A fanless 2 kW servo motor needs the body between its two end shields. It holds the stator and sheds about 100 W of winding heat. Positions run rearward from the front joint face.
- Joint faces 112.5 mm apart. Shield spigots, 4 mm long: 115.96 mm front, 118.96 mm rear, each with an O-ring of 1.5 mm cord that seals in the housing's bore.
- Both shields take M6 screws at radius 68.5 mm, at 34°, 124°, 214° and 304°, and a 4 mm dowel at 236°, counter-clockwise from the right, seen from the rear.
- Stator: 118 to 118.11 mm across, 70 mm long, starting at 20.5 mm, inserted from the rear. Hold 28.7 N m with the housing at 110 °C.
- Outside: within a 130 mm square. 13 mm screw heads pass along the diagonals at radius 72.5 mm.
- On top, a sealed terminal box up to 50 mm wide, centred at 56.5 mm: M3 screws on a 29.4 mm square, and at 80 and 94 mm, 20 mm each side. Inside it: an M4 earth screw, and a 15 × 19 mm lead opening at 96 mm.
- 20,000 a year; water jets.

The section is the same from end to end, so I extrude it in 6063, saw it 1 mm over length and face both ends to 112.5 mm, since they square up the shields. The cooling grooves then need no draft. They are 3.6 mm wide and 4 mm deep, six on each side, and start 21 mm from the middle. There the round bore has fallen away, so about 5 mm of wall stays behind them. The top has only its outer four, which leaves a flat for the box to seal on.

The corners are cut back to flats of 86 mm with a bevel, which clears the screw heads.

The stator's seat is bored to a nominal 117.82 mm, which is 0.18 to 0.29 mm tight. Aluminium outgrows steel by about 0.12 mm at 110 °C, so it still grips. The bore steps from 119 mm at the rear to 116 mm at the front, and the last step stops the stator. One chucking cuts all three diameters true to each other.

The box's M3 threads stay blind, so no water passes along them.

The model, in CadQuery:

```python
"""Housing, built along Z, rearward from its front joint face, with Y up.

HOUSING_X, REAR_X, POWER_X, STACK_X and WINDOW_X are counted from the motor's flange face, 18.5 in front of that joint face.
FOOT_X and EARTH are counted from the centre of the terminal box.
"""

from math import cos, radians, sin
import cadquery as cq

HOUSING_X = 18.5
REAR_X = 131
POWER_X = 75
STACK_X = 39
FLANGE = 130
AXIS_H = FLANGE / 2
FLAT_W, RECESS_BEVEL, EDGE_R = 86, 6.5, 3
EDGE_BREAK = 0.3  # chamfer on the cut edges that a hand meets
GROOVES, GROOVE_W, GROOVE_DEPTH = (23, 28.5, 34), 3.6, 4
BOLT_R, BOLT_ANGLES = 68.5, (34, 124, 214, 304)
HOUSING_L = REAR_X - HOUSING_X
FRONT_BORE = 116
STATOR_D = 118
REAR_BORE = 119
DOWEL_D = 4
DOWEL_DEPTH = 6
DOWEL_ANGLE = 236
LEAD_IN = 0.5
SHIELD_THREAD = 15
FOOT_THREAD = 6
SHELL_THREAD, SHORT_RUN_OUT = 5.8, 1.6  # these holes stay blind, so no water passes the gaskets; run-out in pitches
SHRINK_FIT = 0.18  # the housing goes on at 180 C and grips the stator up to 125 C at least
SHEET_T = 0.5
SHEETS = 140
STACK_L = SHEETS * SHEET_T
FOOT_X = (23.5, 37.5)
FOOT_Y = 20
WINDOW_X = 114.5
WINDOW_L = 15
WINDOW_W = 19
WINDOW_R = 3.5
EARTH = (5, -2)
SHELL_HOLES = 29.4


def polar(r, angle):
    return r * cos(radians(angle)), r * sin(radians(angle))


def ring_of(r, angles):
    return [polar(r, a) for a in angles]


def square_of(pitch, x=0):
    return [(x + i * pitch / 2, j * pitch / 2) for i, j in ((-1, -1), (1, -1), (1, 1), (-1, 1))]


def seat(d, mouth, floor):
    """Profile of a bore with its lead-in, from the mouth to the floor."""
    return [(d / 2 + LEAD_IN, mouth), (d / 2, mouth + (LEAD_IN if floor > mouth else -LEAD_IN)), (d / 2, floor)]


BOLTS = ring_of(BOLT_R, BOLT_ANGLES)
DOWEL = polar(BOLT_R, DOWEL_ANGLE)
SHELL_BOLTS, FOOT_BOLTS = square_of(SHELL_HOLES), [(x, y) for x in FOOT_X for y in (-FOOT_Y, FOOT_Y)]
HOUSING_BORE = [*seat(REAR_BORE, HOUSING_L, STACK_X + STACK_L + 3 - HOUSING_X), ((STATOR_D - SHRINK_FIT) / 2, STACK_X + STACK_L - HOUSING_X),
                ((STATOR_D - SHRINK_FIT) / 2, STACK_X - HOUSING_X), *seat(FRONT_BORE, 0, STACK_X - HOUSING_X)[::-1]]


def holes(body, plane, points, d, depth):
    """Cuts holes from a plane, along its normal; a negative depth goes against it."""
    return body.cut(cq.Workplane(plane).pushPoints(points).circle(d / 2).extrude(depth))


PITCH = {2: 0.4, 3: 0.5, 4: 0.7, 5: 0.8, 6: 1}


def tapped(body, plane, points, d, depth, run_out=3):
    """Cuts blind threads, with the tap drill run_out pitches deeper."""
    body = holes(body, plane, points, d, depth)
    return holes(body, plane, points, d - PITCH[d], depth + run_out * PITCH[d] * (1 if depth > 0 else -1))


def level(z):
    return cq.Plane(origin=(0, 0, z), xDir=(1, 0, 0), normal=(0, 0, 1))


def body_blank():
    """The square with recessed corners that housing and shields share."""
    flat, bevel = FLAT_W / 2, FLAT_W / 2 + RECESS_BEVEL
    corner = [(AXIS_H, flat), (bevel, flat), (flat, bevel), (flat, AXIS_H)]
    points = [
        *corner,
        *[(-x, y) for x, y in reversed(corner)],
        *[(-x, -y) for x, y in corner],
        *[(x, -y) for x, y in reversed(corner)],
    ]
    return cq.Workplane("XY").polyline(points).close().extrude(HOUSING_L).edges("|Z").fillet(EDGE_R)


LIPS = [x + way * GROOVE_W / 2 for x in GROOVES for way in (-1, 1)]


def is_lip(edge):
    across, out = sorted((abs(edge.Center().x), abs(edge.Center().y)))
    return out > AXIS_H - 0.01 and any(abs(across - x) < 0.01 for x in LIPS)


def housing_blank():
    """The extruded section: six cooling grooves a side, four on top."""
    blank = body_blank()
    for side in range(0, 360, 90):
        places = GROOVES[1:] if side == 0 else GROOVES
        grooves = (
            cq.Workplane("XY")
            .pushPoints([(way * x, AXIS_H) for x in places for way in (-1, 1)])
            .rect(GROOVE_W, 2 * GROOVE_DEPTH)
            .extrude(HOUSING_L)
            .edges("|Z")
            .fillet(1)
        )
        blank = blank.cut(grooves.rotate((0, 0, 0), (0, 0, 1), side))
    return blank.edges("|Z").filter(is_lip).fillet(0.4)


HOUSING_TOP = cq.Plane(origin=(0, AXIS_H, POWER_X - HOUSING_X), xDir=(0, 0, 1), normal=(0, 1, 0))
TOP_WALL = 10  # depth that passes the wall under the power box

lead_window = (
    cq.Workplane(HOUSING_TOP)
    .center(WINDOW_X - POWER_X, 0)
    .rect(WINDOW_L, WINDOW_W)
    .extrude(-TOP_WALL)
    .edges("|Y")
    .fillet(WINDOW_R)
)
bore = (
    cq.Workplane("XZ")
    .polyline([(0, HOUSING_L), *HOUSING_BORE, (0, 0)])
    .close()
    .revolve(360, (0, 0), (0, 1))
)

housing = housing_blank().faces("<Z or >Z").edges().chamfer(EDGE_BREAK).cut(bore)
for z, way in ((0, 1), (HOUSING_L, -1)):
    housing = tapped(housing, level(z), BOLTS, 6, way * SHIELD_THREAD)
    housing = holes(housing, level(z), [DOWEL], DOWEL_D, way * DOWEL_DEPTH)
    housing = holes(housing, level(z), [DOWEL], DOWEL_D - 0.2, way * (DOWEL_DEPTH + 1))
housing = housing.cut(lead_window)
housing = tapped(housing, HOUSING_TOP, SHELL_BOLTS, 3, -SHELL_THREAD, SHORT_RUN_OUT)
housing = holes(housing, HOUSING_TOP, [EARTH], 4, -TOP_WALL)
housing = tapped(housing, HOUSING_TOP, FOOT_BOLTS, 3, -FOOT_THREAD)

result = housing
```
